Two of these beams, one on each side, carry the middle 4,500 mm of an overhead loader's track between the centre lines of two columns. Each rests on saddles that reach 250 mm in from its ends and carries a rail seat welded on top, 200 mm above them. Its outer face lies 335 mm from the track's middle, and the space within 120 mm of that middle must stay free. At each end a 12 mm splice plate is bolted to the outer face: M10 bolts at 50, 150 and 250 mm from the end, in three rows 55 mm apart about mid-height, and 8 mm dowels at 100 and 200 mm on the middle row. The carriage presses with up to 28 kN at mid-span. Yearly need: 24.

A closed section suits this load, because the carriage's overhang also twists the beam. Square tube 200 x 200 mm fills the height between saddles and rail seat, and leaves its inner face 135 mm from the track's middle.

The clear span is 4.0 m. With hinged ends, 28 kN gives 28 kN m; the 10 mm wall has a section modulus of about 434 cm³, so the stress is 65 MPa. The sag is then 4 mm, or 1 mm with fixed ends. A 6 mm wall would sag half as much again. The wall must also hold the splice bolts, and 10 mm gives an M10 thread one full diameter.

The tube is S235, sawn to 4,500 mm. Nine threads and two reamed dowel holes at each end go through the outer wall only, after welding. Their pattern is symmetrical, so the same tube turned over serves the other side.

CAD program (build123d, mm):

```python
"""Middle beam, as it lies on the front side: x counts from its left end, y and z from the middle of its section, so its outer face is at y = -100."""

from build123d import *

EDGE_BREAK = 0.3  # on the cut edges that hands meet
DOWEL = (8, 20)  # ISO 2338
COLUMN_X = (0, 4100, 8600, 12600)
BEAM = (200, 200, 10)
BEAM_Y = 235
BEAM_FACE = BEAM_Y + BEAM[0] / 2
BEAM_CUTS = (-1510, *COLUMN_X[1:], 14780)  # the far section is two tubes butt-welded, as the saw takes 6 m
SPLICE_HOLES = [(x, z) for x in range(-250, 251, 100) for z in (-55, 0, 55)]
SPLICE_DOWELS = [(x, 0) for x in (-200, -100, 100, 200)]  # their holes are placed from the threads in the rail seats on top, so that those keep their pitch across the joint
RAIL_Y = 250
TRAVEL = (-100, 14820)
STOP_HOLE_X = 25
STOP_PITCH = 44
BUFFER = 50
CARRIAGE, CARRIAGE_X = (1040, 2 * BEAM_FACE), -770
UP, DOWN, LEFT, RIGHT, FRONT, BACK = (Vector(v) for v in ((0, 0, 1), (0, 0, -1), (-1, 0, 0), (1, 0, 0), (0, -1, 0), (0, 1, 0)))
HANGING = (Align.CENTER, Align.CENTER, Align.MAX)


def on(point, z=UP, x=None):
    """A place at the point, with its z (and x) along the given ways."""
    return Plane(origin=point, x_dir=x, z_dir=z).location


def pair(pitch):
    return (-pitch / 2, pitch / 2)


def level(points, z):
    return [(x, y, z) for x, y in points]


TRAVEL_STOP_X = [CARRIAGE_X + end + x for end, x in zip(TRAVEL, pair(CARRIAGE[0] + 2 * BUFFER))]


def drill(diameter, points, depth, way=DOWN):
    """Holes in the part being built, from each point along the way."""
    with Locations(*[on(point, -way) for point in points]):
        Cylinder(diameter / 2, depth, align=HANGING, mode=Mode.SUBTRACT)


def break_edges(piece, depth):
    """Chamfers outline and openings, but not round holes, on both sides of a sheet that thick, or at both ends of a section that long."""
    walls = [face for face in piece.faces() if any(round(edge.length, 3) == depth for edge in face.edges())]
    chamfer([edge for face in walls for edge in face.edges() if not edge.is_closed and round(edge.length, 3) != depth], EDGE_BREAK)


def tube_section(w, h, wall, plane=Plane.XY):
    with BuildSketch(plane) as section:
        RectangleRounded(w, h, 2 * wall)
        RectangleRounded(w - 2 * wall, h - 2 * wall, wall, mode=Mode.SUBTRACT)
    return section.sketch


def tube(section, length, plane=Plane.XY, holes=(), broken=False):
    """A length of tube from the plane on; holes are (diameter, points, way) through one wall."""
    with BuildPart() as piece:
        extrude(tube_section(*section, plane), amount=length)
        if broken:
            break_edges(piece, length)
        for diameter, points, way in holes:
            drill(diameter, points, section[2], way)
    return piece.part


k = 1

start, end = BEAM_CUTS[k : k + 2]

def splice(places):
    return [(joint + x - start, -BEAM[0] / 2, z) for joint in COLUMN_X[1:3] for x, z in places if start < joint + x < end]

stops = [(x - start, BEAM_Y - RAIL_Y + y) for x in (TRAVEL_STOP_X[0] - STOP_HOLE_X, TRAVEL_STOP_X[1] + STOP_HOLE_X) for y in pair(STOP_PITCH) if start < x < end]
holes = [(10, splice(SPLICE_HOLES), BACK), (DOWEL[0], splice(SPLICE_DOWELS), BACK), *((10, level(stops, -way.Z * BEAM[1] / 2), way) for way in (UP, DOWN))]

result = tube(BEAM, end - start, Plane.YZ, [hole for hole in holes if hole[1]])
```
